The toy robot needs arms that read as an upper arm, a forearm and a hand. The hand is for looks and grips nothing.

Each arm's root pushes 19 mm deep into a spring clip, up to a stop rib 18 mm wide. The clip's teeth span 17 mm and take sheet from 0.4 to 2 mm. The stop lies 12 mm from the centre of the shoulder's ball, which is 140 mm above the table. At that ball the arm swings level, lifts or drops 30°, and twists all the way round. It must clear the table in every one of these poses.

Friction at the shoulder may be as low as 25 N mm, so keep the arm light. It should take a 2 N pull along its length. Children draw on it with felt pens. Left and right should come from the same tool, 40,000 pieces a year in all.

Kraft board, 1.5 mm thick, takes pen well and weighs only 3 to 4 g. With its weight about 80 mm from the ball, that is some 3 N mm on the shoulder. One stroke of a steel-rule die cuts the outline, and the same flat piece serves on either side.

The shank is 18 mm wide, so both rows of teeth land on it and its end fills the stop. A 2 N pull on 18 x 1.5 mm is under 0.1 MPa.

The forearm is bent 39° at the elbow. Twisting the arm then aims the hand up or down by 39° more than the shoulder's 30°. At the lowest, the claw's corner is 75 sin 30° + 86 sin 69° + 18.5 cos 69° = 124 mm below the ball, 16 mm clear of the table. A 30 mm disc closes the outside of the bend, where the two strips would otherwise leave a notch to the middle. The claw is 37 mm wide with a 22 mm gap, and the corners are rounded by 0.5 mm.

The model, in CadQuery:

```python
"""Arm. Root at the origin, upper arm along X, the forearm bent toward +Y."""

import cadquery as cq

ARM_T, SHANK_W, UPPER_ARM, ELBOW_D, ELBOW_BEND = 1.5, 18, 63, 30, 39
WRIST, KNUCKLE, THROAT, FINGER, FOREARM = 58, 64, 68, 77, 86  # from the elbow
CLAW_W, CLAW_GAP = 37, 22
DIE_R = 0.5  # at the outline's corners


def arm_corners():
    """Corners of the forearm and claw, along it from the elbow."""
    half = [(0, SHANK_W / 2), (WRIST, SHANK_W / 2), (KNUCKLE, CLAW_W / 2), (FOREARM, CLAW_W / 2), (FOREARM, CLAW_GAP / 2), (FINGER, CLAW_GAP / 2)]
    return [(x, -y) for x, y in half] + [(THROAT, 0)] + half[::-1]


upper_arm = cq.Workplane("XY").box(UPPER_ARM, SHANK_W, ARM_T, centered=(False, True, False))

forearm = (
    cq.Workplane("XY", origin=(UPPER_ARM, 0, 0))
    .transformed(rotate=(0, 0, ELBOW_BEND))
    .circle(ELBOW_D / 2)
    .extrude(ARM_T)
    .polyline(arm_corners())
    .close()
    .extrude(ARM_T)
)

result = upper_arm.union(forearm).edges("|Z").fillet(DIE_R)
```
